An outdoor cabinet's door is held open by a flat slotted stay, 25 mm wide and 4 mm thick with an 8.3 mm slot. I need the fixed post on which it slides and is clamped. The post hangs from the underside of the cabinet's roof, which is 3 mm steel sheet; the stay's upper face runs 70 mm below that. Its axis is 320 mm along from the door's hinge pin and 70 mm behind it.

The clamp is an M8 x 16 wing screw, put in from below through the slot. In wind the stay may pull sideways with about 300 N before it slips. There are two doors to a cabinet, which makes 120 posts a year.

The post is a round bar with a ring round its foot. It is 70 mm long, so its free end meets the stay without a spacer. A round post needs no lining up when it is welded, whichever way the stay swings.

Its diameter is 25 mm, the width of the stay, which gives the wing screw a full seat to clamp against. The wind's 300 N acts about 72 mm from the roof. On that diameter it makes 14 MPa at the foot, so mild steel is ample for the bar. The thin roof is too weak for the bar alone: the same 21.6 N m bends the 3 mm sheet round a 25 mm foot with about 0.95 x 21600 / (12.5 x 3²) = 182 MPa, and DC01 sheet like the roof's may yield at 140. So the foot has a mild steel ring 60 mm across and 5 mm thick, welded to the post and, all round its rim, to the roof. That brings the sheet down to about 0.95 x 21600 / (30 x 3²) = 76 MPa. The ring itself bears at most 0.95 x 21600 / (12.5 x 5²) = 66 MPa round the post.

The screw loses 4 mm in the stay and goes 12 mm into the post. The M8 thread is 20 mm deep, so the screw clamps before it reaches the bottom. The bar is sawn, drilled and tapped. The ring is slipped over its foot, flush with the end, and welded to it; then the post is welded on by the ring's rim and painted with the cabinet.

The part in build123d (millimetres):

```python
"""Stay post."""

from functools import cache

from build123d import *

RIGHT = (1, 0, 0)
BACK = (0, 1, 0)
UP = (0, 0, 1)
STAY_POST = (25, 70)
FOOT_RING = (60, 5)  # across, and thickness: spreads the stay's pull over the thin roof
POST_TAPPED = 20
WING_SCREW_THREAD = 8  # M8 x 16, DIN 316
ADD = Mode.ADD
CUT = Mode.SUBTRACT


def prism(sketch, axis, a, b, mode=ADD):
    """Extrudes a sketch from a to b along an axis. Its u and v are y and z for "x", x and z for "y", x and y for "z"."""
    plane, way = {"x": (Plane.YZ.offset(a), RIGHT), "y": (Plane.XZ.offset(-a), BACK), "z": (Plane.XY.offset(a), UP)}[axis]
    extrude(plane.location * sketch, amount=b - a, dir=way, mode=mode)


def rounds(d, axis, a, b, places=((0, 0),), mode=ADD):
    with BuildSketch() as s:
        with Locations(*places):
            Circle(d / 2)
    prism(s.sketch, axis, a, b, mode)


def holes(d, axis, a, b, places=((0, 0),)):
    rounds(d, axis, a, b, places, CUT)


def tapped_post(d, length, thread_d):
    """Welded on by its foot; z = 0 is its free end. Drawn upside down: in the cabinet z points down."""
    with BuildPart() as p:
        rounds(d, "z", -length, 0)
        holes(thread_d, "z", -POST_TAPPED, 0)
    return p.part


@cache
def make_stay_post():
    """With the ring that is welded round its foot, and by its rim to the roof."""
    (d, t), foot = FOOT_RING, -STAY_POST[1]
    with BuildPart() as p:
        add(tapped_post(*STAY_POST, WING_SCREW_THREAD))
        rounds(d, "z", foot, foot + t)
    return p.part


result = make_stay_post()
```
